Under the outer arm of a robot, a steel block ends the elbow's travel by meeting the flank of the inner arm. It needs a soft, lasting face. Datum: the block's centre on the outer arm's underside, 150 mm from the elbow's axis; x along the arm toward the elbow, z down.
- Block: 52 x 18 mm in plan with 5 mm corners, 20 mm high; two 4 mm holes cross it along y, at x −4.25 and 11.25, z 3.5. Three M6 screws hold it, at x −12, 3.5 and 19, in 11 mm wells that are open at the lower end and must stay so.
- Contact: a corner meets the painted flank about 125 mm from the elbow's axis; the push, square to the flank, has a lever of 109 mm.
- Travel: the elbow works to 152°, and bare steel would touch at about 155°. The pad must not touch within the working range.
- Force: 670 N, at slow speed.
- Indoors, dry; 3,000 a year.

Only 3° lie between the working range and bare steel, so the skin's thickness is the main choice. With a lever of 109 mm a millimetre of skin costs 0.52°. A skin of 3 mm gives contact at about 153.4° and keeps 1.4° free; one of 6 mm would already touch just short of 152°.

TPU is moulded over the block. It fills the two cross holes, and these plugs hold the long sides against being peeled off when the corner slides on the flank.

Outside, the pad measures 58 x 24 mm with 8 mm corners, so a broad round rather than an edge meets the paint. It is as high as the block, 20 mm, and leaves both end faces of the steel bare, so the block's seat stays hard. The outer edge at the lower end is rounded by 1 mm.

The model, in CadQuery:

```python
"""Elbow stop pad."""

import cadquery as cq

STOP_LENGTH, STOP_WIDTH, STOP_HEIGHT, STOP_CORNER, STOP_SKIN = 58, 24, 20, 8, 3
STOP_SCREWS = [(-12, 0), (3.5, 0), (19, 0)]
STOP_KEYS, STOP_KEY_D = [((a + b) / 2, 3.5) for (a, _), (b, _) in zip(STOP_SCREWS, STOP_SCREWS[1:])], 4  # the cross holes that the pad is moulded through, midway between the block's screws


def elbow_stop_block(inset):
    return (
        cq.Workplane("XY")
        .rect(STOP_LENGTH - 2 * inset, STOP_WIDTH - 2 * inset)
        .extrude(STOP_HEIGHT)
        .edges("|Z")
        .fillet(STOP_CORNER - inset)
    )


def elbow_stop_core():
    holes = (
        cq.Workplane("XZ")
        .pushPoints(STOP_KEYS)
        .circle(STOP_KEY_D / 2)
        .extrude(STOP_WIDTH, both=True)
    )
    return elbow_stop_block(STOP_SKIN).cut(holes)


core = elbow_stop_core()

pad = elbow_stop_block(0).faces(">Z").edges().fillet(1).cut(core)

result = pad
```
